A lift-off cover closes a survey robot's electronics bay and carries about 0.5 kg of fittings; three are needed a year. With x from the nose, y to the right of the centre line and z from the floor, in mm, it fits between a nose cover ending at x 49.5 and a tray starting at x 183, on a chassis 240 wide and 180 high with M4 nuts in both sides at x 75 and 160, z 168. It takes a lamp in front (M6 at z 214, 10 lead hole at y 40, z 198), a breaker on top (M4 at x 104 and 124, y 90; 8 lead holes at x 91, y 90 and x 144, y 92), a cable reel on the left (M4 at x 130 and 158, z 236, and x 135, z 287; the reel reaches z 292) beside a 16 plug hole at x 113, z 278, a connector on the right (M3 at x 117.5, z 258 and 282), and behind, a cable guide (12 hole at y -110, z 222, 2.9 screws 11 above and below) and a fixed 25 harness at z 270.

The cover must lift straight off while the harness stays put, and nothing on it is heavy. One blank of 1.5 mm aluminium 5052-H32 folds into a lid with four walls. Every opening is laser-cut in the flat, and the box is painted afterwards. No corner is welded: the side walls run the full length, and the end walls stop 0.5 mm short of them.

It is 130 mm long and 243 mm wide, so its side walls lap over the outside of the chassis. They reach 20 mm below the chassis' top edge, to z 160, and the M4 screws go in through this lap. The front and rear walls end at z 180. The lid at 296 mm leaves 2.5 mm above the reel.

The harness passes through a 30 mm wide slot in the rear wall that is open at the bottom, so the box rises over it. Rubber trim on the slot's edge keeps the sheet from chafing the cables and leaves 26 mm for them. The M4 holes into the chassis are 5 mm, to allow for folding errors; those for the fittings have normal clearance.

The part in FreeCAD (millimetres):

```python
"""Front box."""

import FreeCAD as App
import Part
from FreeCAD import Vector

CLEAR = {3: 3.4, 4: 4.5, 5: 5.5, 6: 6.6}
COVER_HOLE = 5  # for M4, where two folded pieces meet
GAP = 0.5  # between the flanges at a folded corner
HALF = 120
DECK_Z = 180
NOSE_L = 50
COVER_T = 1.5
FRONT_BOX_X, FRONT_BOX_Z, FRONT_SKIRT_Z = 180, 296, 160
BOX_SCREWS = [(75, 168), (160, 168)]  # x, z
DUCT_Z = 270
DUCT_D = 30
ROUTER_PORT, PLUG_PORT_D, LEAD_PORT_D = (113, 278), 16, 10  # x, z; a network plug passes the larger port
BREAKER_PORT_D = 8  # each of the breaker's leads has a grommet
LIFT_PORT, LIFT_PORT_D = (-110, 222), 12  # y, z: the platform's cable
FAIRLEAD_SCREW_Z = 11
REEL_X = 144
REEL_D = 60
REEL_EAR = (-9, 39)  # x, z from its axis
REEL_SCREWS = [(-14, -12), (14, -12), REEL_EAR]  # x, z from its axis: the lower two, then the ear's
REEL_Z = LIFT_PORT[1] + REEL_D / 2 - 4
LAMP_BOLT_Z = 214
LAMP_PORT = (40, 198)
BREAKER = (114, 90)
BREAKER_SCREW_X = 10
BREAKER_PORTS = [(-23, 0), (30, 2)]
HOOD_SOCKET_AT = [(105, 270), (580, 305)]  # x, z inside the right wall: first this box's, where its breaker unplugs, then that of the robot's rear box, which isn't cut here
HOOD_PLUG_L = 25
HOOD_PITCH = 24
X, Y, Z = Vector(1, 0, 0), Vector(0, 1, 0), Vector(0, 0, 1)
SIDES = (-1, 1)  # left, right


def block(x0, x1, y0, y1, z0, z1):
    corner = Vector(min(x0, x1), min(y0, y1), min(z0, z1))
    return Part.makeBox(abs(x1 - x0), abs(y1 - y0), abs(z1 - z0), corner)


def hole(point, way, d, depth):
    """The cutter for a hole down from point, against way."""
    return Part.makeCylinder(d / 2, depth, point, way * -1)


def bend(start, end, out, up, t):
    """A square bend of inside radius t. start and end lie on the outer face where the flat stops; the sheet runs along out and turns to up."""
    a, b = Vector(*start), Vector(*end)
    centre = a + up * (2 * t)
    middle = (out - up).normalize()
    outer = Part.Arc(a, centre + middle * (2 * t), centre + out * (2 * t))
    inner = Part.Arc(centre + out * t, centre + middle * t, a + up * t)
    profile = Part.Wire([
        outer.toShape(),
        Part.LineSegment(centre + out * (2 * t), centre + out * t).toShape(),
        inner.toShape(),
        Part.LineSegment(a + up * t, a).toShape(),
    ])
    return Part.Face(profile).extrude(b - a)


HOOD_SOCKETS = [(x, y, z) for (x, z), y in zip(HOOD_SOCKET_AT, (HALF, HALF - COVER_T))]  # front, rear
HOOD_HOLES = [(HOOD_PLUG_L / 2, s * HOOD_PITCH / 2) for s in SIDES]
HOOD_SCREWS = [Vector(x + dx, y + COVER_T, z + dz) for x, y, z in HOOD_SOCKETS for dx, dz in HOOD_HOLES]


def hood(x0, x1, half, top, front_z, rear_z, side_z):
    """A lid with four walls folded down to the given heights; the side walls close the corners."""
    t, k = COVER_T, 2 * COVER_T
    lid = block(x0 + k, x1 - k, k - half, half - k, top - t, top)
    walls = []
    for s in SIDES:
        walls.append(bend((x0 + k, s * (half - k), top), (x1 - k, s * (half - k), top), Y * s, Z * -1, t))
        walls.append(block(x0, x1, s * (half - t), s * half, side_z, top - k))
    for x, s, low in ((x0, -1, front_z), (x1, 1, rear_z)):
        walls.append(bend((x - s * k, k - half, top), (x - s * k, half - k, top), X * s, Z * -1, t))
        walls.append(block(x, x - s * t, t + GAP - half, half - t - GAP, low, top - k))
    return lid.multiFuse(walls).removeSplitter()


def duct_slot(x):
    """Open at the bottom, through the wall at x."""
    x0, r = x - COVER_T, DUCT_D / 2
    left, right = Vector(x0, -r, DUCT_Z), Vector(x0, r, DUCT_Z)
    arch = Part.Arc(right, Vector(x0, 0, DUCT_Z + r), left).toShape()
    legs = Part.makePolygon([left, Vector(x0, -r, DECK_Z - r), Vector(x0, r, DECK_Z - r), right])
    return Part.Face(Part.Wire([arch] + legs.Edges)).extrude(X * (2 * COVER_T))


FAIRLEAD_SCREWS = [Vector(FRONT_BOX_X - COVER_T, LIFT_PORT[0], LIFT_PORT[1] + a * FAIRLEAD_SCREW_Z) for a in SIDES]
BREAKER_GROMMETS = [Vector(BREAKER[0] + x, BREAKER[1] + y, FRONT_BOX_Z) for x, y in BREAKER_PORTS]

t, half = COVER_T, HALF + COVER_T
box = hood(NOSE_L, FRONT_BOX_X, half, FRONT_BOX_Z, DECK_Z, DECK_Z, FRONT_SKIRT_Z)

cuts = [hole(Vector(x, s * half, z), Y * s, COVER_HOLE, t) for x, z in BOX_SCREWS for s in SIDES]
cuts += [hole(p, Z, BREAKER_PORT_D, t) for p in BREAKER_GROMMETS]
cuts.append(hole(Vector(NOSE_L, *LAMP_PORT), X * -1, LEAD_PORT_D, t))
cuts.append(hole(Vector(FRONT_BOX_X, *LIFT_PORT), X, LIFT_PORT_D, t))
cuts += [hole(p, X * -1, CLEAR[3], t) for p in FAIRLEAD_SCREWS]
cuts += [hole(p, Y, CLEAR[3], t) for p in HOOD_SCREWS[:2]]
cuts += [hole(Vector(REEL_X + x, -half, REEL_Z + z), Y * -1, CLEAR[4], t) for x, z in REEL_SCREWS]
cuts += [hole(Vector(BREAKER[0] + a * BREAKER_SCREW_X, BREAKER[1], FRONT_BOX_Z), Z, CLEAR[4], t) for a in SIDES]
cuts.append(hole(Vector(NOSE_L, 0, LAMP_BOLT_Z), X * -1, CLEAR[6], t))
cuts.append(hole(Vector(ROUTER_PORT[0], -half, ROUTER_PORT[1]), Y * -1, PLUG_PORT_D, t))
cuts.append(duct_slot(FRONT_BOX_X))

result = box.cut(cuts).removeSplitter()
Part.show(result)
```
